Four short uprights carry the upper deck of a robot above its wheels. One robot a year, so four pieces, two on each side.

Datum: the centre of the post's lower end.
- It stands on a 25 mm square rail and carries a 25 mm square header whose underside is 110 mm up.
- Flat gussets cover its outer end face, with 3.3 mm holes 6.5 mm to each side of the centre at heights of 9, 20, 91 and 103 mm.
- Another gusset covers its outboard side, with 3.3 mm holes on the centre line at 63 and 79 mm.

The deck carries a thrower that kicks back with 295 N along the robot, so allow 75 N fore and aft at the top of each post. The insides of the posts cannot be reached once they stand. There is no aluminium welding in the shop.

With gussets lapping flat on two faces, the post should be as wide as the rail and header: 25 x 25 x 1.5 mm box tube in 6063-T6, sawn square to 110 mm. Blind rivets close from outside, which suits a tube nobody can reach into.

As a plain cantilever, 75 N x 110 mm is 8.3 N m. The section gives about 1,040 mm³, so the stress at the foot is about 8 MPa. The lowest pair of holes leaves about 860 mm³; there the moment is 75 N x 101 mm, or 7.6 N m, and the stress about 9 MPa.

The eight holes for the end gussets go through one wall only. The two side holes go through both walls. That makes left and right posts the same piece: whichever side faces outboard, its gusset finds holes. One drilling jig then serves all four.

The model, in build123d:

```python
"""Portal post. It lies along x with its middle on the origin: the lower end is at x = -55, and the outer end face looks toward +z."""

import math
from build123d import *

X, Y, Z = Vector(1, 0, 0), Vector(0, 1, 0), Vector(0, 0, 1)
QUARTERS = [(1, -1), (-1, -1), (1, 1), (-1, 1)]
DOWNWARD = (Align.CENTER, Align.CENTER, Align.MAX)


def tan(degrees):
    return math.tan(math.radians(degrees))


def at(point, z=Z, x=None):
    """A place at point whose z axis, and x axis if given, point those ways."""
    return Location(Plane(point, x_dir=x, z_dir=z))


TUBE, WALL = 25, 1.5  # frame tube
SHEET = 2  # gussets and brackets; bent to an inside radius of one thickness
RIVET_HOLE = 3.3
HALF_L = 360
RAIL_Z = 22  # clearance under the rails
RAIL_MID, RAIL_TOP = RAIL_Z + TUBE / 2, RAIL_Z + TUBE
BAY = 172  # between the long members, and the length of every cross member
RUN = (BAY + TUBE) / 2  # centre line of long members, cross members, posts and runners
END_Y = HALF_L - TUBE / 2
POST = 110
HEADER_Z = RAIL_TOP + POST + TUBE / 2
RUNNER_Z = HEADER_Z + TUBE


def on_portals(points):
    return [at((sx * x, sy * (HALF_L + SHEET), z), Y * sy) for sx, sy in QUARTERS for x, z in points]


PORTAL_POSTS = [at((sx * RUN, sy * END_Y, RAIL_TOP + POST / 2), Y * sy, Z) for sx, sy in QUARTERS]
FOOT_RIVETS = on_portals([(x, z) for x in (RUN - 6.5, RUN + 6.5) for z in (56, 67)] + [(x, z) for x in (78, 104) for z in (RAIL_MID - 6, RAIL_MID + 6)])
HEAD_RIVETS = on_portals([(x, z) for x in (RUN - 6.5, RUN + 6.5) for z in (138, 150)] + [(104, HEADER_Z + 6), (70, HEADER_Z + 5)] + [(x, HEADER_Z - 6) for x in (70, 81, 92)])
SIDE_RIVETS = [at((sx * (RUN + TUBE / 2 + SHEET), sy * (HALF_L - y), z), X * sx) for sx, sy in QUARTERS for y, z in ((TUBE / 2, 110), (TUBE / 2, 126), (14, RUNNER_Z), (56, RUNNER_Z))]


def drill(seat, pattern, d, depth, start=0):
    """Holes under the fasteners of pattern, from start to depth below their heads, in the piece that sits at seat."""
    with Locations(*[seat.inverse() * place * Pos(0, 0, -start) for place in pattern]):
        Cylinder(d / 2, depth - start, align=DOWNWARD, mode=Mode.SUBTRACT)


def rivet_holes(seat, pattern, depth=2 * SHEET + WALL + 1):
    drill(seat, pattern, RIVET_HOLE, depth)


def tube(length, w=TUBE, h=TUBE, wall=WALL, mitres=(0, 0)):
    """Box tube along x about the origin; the mitres make it shorter on its +y side."""
    with BuildSketch() as plan:
        Polygon(*[(end * (length / 2 - side * w / 2 * tan(mitres[end > 0])), side * w / 2) for end, side in ((-1, -1), (1, -1), (1, 1), (-1, 1))], align=None)
    extrude(plan.sketch, h / 2, both=True)
    Box(2 * length, w - 2 * wall, h - 2 * wall, mode=Mode.SUBTRACT)


with BuildPart() as post:
    tube(POST)
    rivet_holes(PORTAL_POSTS[0], FOOT_RIVETS + HEAD_RIVETS)
    rivet_holes(PORTAL_POSTS[0], SIDE_RIVETS, SHEET + TUBE)

result = post.part
```
